Background: three fingers of a prosthetic hand are joined to the palm at the knuckles. A cord bends each knuckle; the part wanted here joins finger and palm, and must straighten the finger when the cord lets go.

1. Bend from 0 to 90 degrees about a line across the finger.
2. Under the finger's weight, 5.5 N mm, sag less than 10 degrees.
3. Take no more than 100 N mm at 90 degrees.
4. The cord also pushes the finger toward the palm. After 0.2 mm the two bear on each other; until then the part must not buckle.
5. A 2.5 mm pin locks it on each side, on the finger's centre line, 5.5 mm from the hinge line.
6. Keep within 12 mm across the finger and 12 mm to each side of the hinge.
7. Thirty are needed a year.

A plain strip of polyurethane rubber does it all: 10 mm wide, 20 mm long and 2 mm thick, with 6 mm left free in the middle and a 7 mm tab at each end.

At 95 Shore A the modulus is 44 MPa, so the stiffness is 44 × 10 × 2³ / 12 / 6 = 49 N mm a radian. The finger sags 6 degrees, and 90 degrees take 77 N mm. A grade half as stiff would let it sag 13 degrees.

Squeezed by 0.2 mm, the free part bears 44 × 20 / 6 × 0.2 = 29 N. It would sway sideways only at π² × 293 / 6² = 80 N, so the finger bears on the palm long before that.

Each tab has a 2.5 mm hole for its pin, and its corners are cut off by 1 mm to help it into its seat. Thirty a year are laser-cut from sheet; a cutting die would cost more than the parts.

The part in CadQuery (millimetres):

```python
"""Knuckle flexure. The hinge line is the x axis. The middle of the strip's thickness lies 0.8 mm behind it,
toward the back of the hand, where the free part is 6 mm long both straight and bent to 90 degrees."""

import cadquery as cq

WEB = 6
WEB_Z = -0.8
TAB = 7
TAB_CORNER = 1
TAB_ROOT = 0.7
TAB_PITCH = 28
PIN_D = 2.5
PIN_AT = 5.5
FLEXURES = {  # web width, tab width, tabs a side, sheet
    "knuckle": (10, 10, 1, 2), "wide": (11, 11, 1, 2.5), "narrow": (8, 8, 1, 2.5), "pinch": (9, 9, 1, 3), "thumb": (13, 13, 1, 3), "root": (36, 8, 2, 2)}


def pin_spots(kind):
    count = FLEXURES[kind][2]
    return [((k - (count - 1) / 2) * TAB_PITCH, side * PIN_AT) for side in (-1, 1) for k in range(count)]


kind = "knuckle"

web, tab, count, sheet = FLEXURES[kind]
plan = cq.Workplane("XY", origin=(0, 0, WEB_Z))
part = (
    plan.rarray(TAB_PITCH, 1, count, 1)
    .box(tab, WEB + 2 * TAB, sheet)
    .edges("|Z")
    .chamfer(TAB_CORNER)
    .union(plan.box(web, WEB, sheet))
)
roots = part.edges("|Z").filter(lambda e: abs(e.Center().y) < WEB and abs(e.Center().x) < web / 2 - TAB_ROOT)
if roots.size():
    part = roots.fillet(TAB_ROOT)

result = part.faces(">Z").workplane(origin=(0, 0, 0)).pushPoints(pin_spots(kind)).hole(PIN_D)
```
